Battery lids on a field robot are lifted off by two grips each, in heavy gloves. Every grip spans two upright posts of 3 mm titanium that are already on the lid: their facing sides are parallel and 106 mm apart, and both are 28 mm wide with a round top and a 4 mm hole on the grip's axis. The grip's axis meets the taller post 45 mm above the lid and the shorter one 22.5 mm above it, so it slopes at 12°. The lid weighs a few kilograms, but allow for 300 N when somebody tugs at a latched one. It stays out in rain and mud. Four per robot make 160 a year.

A round bar suits a glove, and a tube does it at little weight. The grip is titanium tube, 22 mm outside with a 1.5 mm wall, so it welds to the titanium posts and needs no protection from rust. The holes in the posts let argon into the tube for welding, and the hot gas out.

It is sawn to length with both ends slanted at 12° and parallel to each other. They then lie flat on the upright posts without fitting. Along the slope it is 106 / cos 12° = 108.4 mm long. The slanted end is 22.5 mm high, which leaves about 2.8 mm of the 28 mm post around it for the seam.

A tug of 300 N in the middle bends it with 300 × 108 / 4 = 8.1 N m. On a section modulus of 464 mm³ that is 17 MPa, so the wall is set by welding and not by strength. On posts of the given height, room for fingers is 34 mm at the tall post and only 11 mm at the short one. A finger in a heavy glove needs about 30 mm, so the grip can't be held properly there: it is 19 mm too low at the short post. The designer of the posts is therefore asked to make both 25 mm taller, which puts the axis 70 and 47.5 mm above the lid and leaves 59 to 36 mm for fingers. The distance between the posts and the slope stay the same, so this tube fits the taller posts.

The part in CadQuery (millimetres):

```python
"""Handle. It is drawn level: the origin is where its axis meets the taller post, and X runs along the axis to the shorter one."""

import math
import cadquery as cq


def cos(degrees):
    return math.cos(math.radians(degrees))


def tan(degrees):
    return math.tan(math.radians(degrees))


HANDLE_D = 22
HANDLE_X = (322, 428)
HANDLE_SLOPE = 12

length = (HANDLE_X[1] - HANDLE_X[0]) / cos(HANDLE_SLOPE)
lean = HANDLE_D * tan(HANDLE_SLOPE)

tube = (
    cq.Workplane("YZ")
    .workplane(offset=-10)
    .circle(HANDLE_D / 2)
    .circle((HANDLE_D - 3) / 2)
    .extrude(length + 20)
)
between_posts = (
    cq.Workplane("XZ")
    .polyline([(lean, -HANDLE_D), (length + lean, -HANDLE_D), (length - lean, HANDLE_D), (-lean, HANDLE_D)])
    .close()
    .extrude(HANDLE_D, both=True)
)

result = tube.intersect(between_posts)
```
